Between the two main plates of a camera drone, 35 mm apart, a gap is left on each side of the nose, and this part closes it against dust and fingers. Its datum is a 6 mm round standoff. The nose's upright side plate, 5 mm thick, is centred 24 mm inboard of it, with its rear edge 14.5 mm aft; the rotor guard's corner is 8.5 mm outboard and 11.1 mm ahead. The part carries no load beyond air and light knocks, and must drop in from above before the deck goes on. With one for each side, 1,000 are needed a year, and a single shape for both sides would be welcome.

A bent wall that holds itself needs no screws. It is sintered in PA12, which makes the hook, sleeve and thin wall in one piece without tooling.

The wall is 2 mm thick and 34.6 mm high, and the two plates keep it in place top and bottom. Sintering varies by about 0.3 mm: at the gap's full 35 mm, a tall piece would hold the deck off its standoffs and take the screws' clamping. The lower wall has 0.1 to 0.7 mm of play. Dust would pass over it there, so soft foam tape, 2 mm thick, runs along its rear face from the hook's outboard side round the sleeve to the outer end, and stands 1 mm above the top edge for the deck to press down. It is stuck on once the piece's side is chosen. A sleeve of 9.6 mm with a 6.4 mm bore slips over the standoff. At the inner end the wall hooks round the side plate's rear edge, with 0.2 mm of play on each face. Standoff and hook together stop it from turning. The outer end stops about 1 mm short of the guard, so a knock on the guard isn't passed on at once. That slit keeps fingers out but not dust, and since the guard tapers, it widens to about 1.4 mm at the foot. The same tape therefore runs on round the wall's end, laid loosely so that it keeps its 2 mm, and fills the slit from top to foot.

The section is the same from top to bottom. Turned over, the piece therefore fits the other side, and one shape serves both.

The model, in FreeCAD, without the tape:

```python
"""Nose wing. Closes the bay between nose cheek (the nose's side plate) and duct (the rotor guard); turned over, it fits the other side.

x runs outboard from the drone's centreline and y forward from its middle, so the standoff is at (38, 148.5); z = 0 is halfway up the wall.
"""

import FreeCAD as App
import Part
from FreeCAD import Vector

GAP = 35
WING_H = GAP - 0.4  # sintering varies by 0.3, and a tall piece would hold the deck up; foam tape seals the play
PRINTED_BORE = 6.4
WING_POST = (38, 148.5)
WING_CLIP = [(10.3, 137), (10.3, 132.8), (17.7, 132.8)]  # round the nose cheek's rear edge
WING_T, SLEEVE_R, NOSE_WING = 2, 4.8, [(17.7, 138.5), (25, 139.5), (31, 146), WING_POST, (40.5, 153), (45.5, 158)]


def strip(points, width, height):
    """A band with round ends along a line of points, halfway up at z = 0."""
    slots = []
    for a, b in zip(points, points[1:]):
        a, b = Vector(*a, -height / 2), Vector(*b, -height / 2)
        along = (b - a).normalize() * (width / 2)
        side = Vector(-along.y, along.x, 0)
        outline = Part.Wire([
            Part.LineSegment(a - side, b - side).toShape(),
            Part.Arc(b - side, b + along, b + side).toShape(),
            Part.LineSegment(b + side, a + side).toShape(),
            Part.Arc(a + side, a - along, a - side).toShape(),
        ])
        slots.append(Part.Face(outline).extrude(Vector(0, 0, height)))
    return slots[0].multiFuse(slots[1:]).removeSplitter()


post = Vector(*WING_POST, -WING_H / 2)
sleeve = Part.makeCylinder(SLEEVE_R, WING_H, post)
sleeve.rotate(post, Vector(0, 0, 1), 60)  # keeps the cylinder's seam inside the strip
bore = Part.makeCylinder(PRINTED_BORE / 2, WING_H + 2, post - Vector(0, 0, 1))

wing = strip(WING_CLIP + NOSE_WING, WING_T, WING_H).fuse(sleeve).cut(bore).removeSplitter()

result = wing
Part.show(result)
```
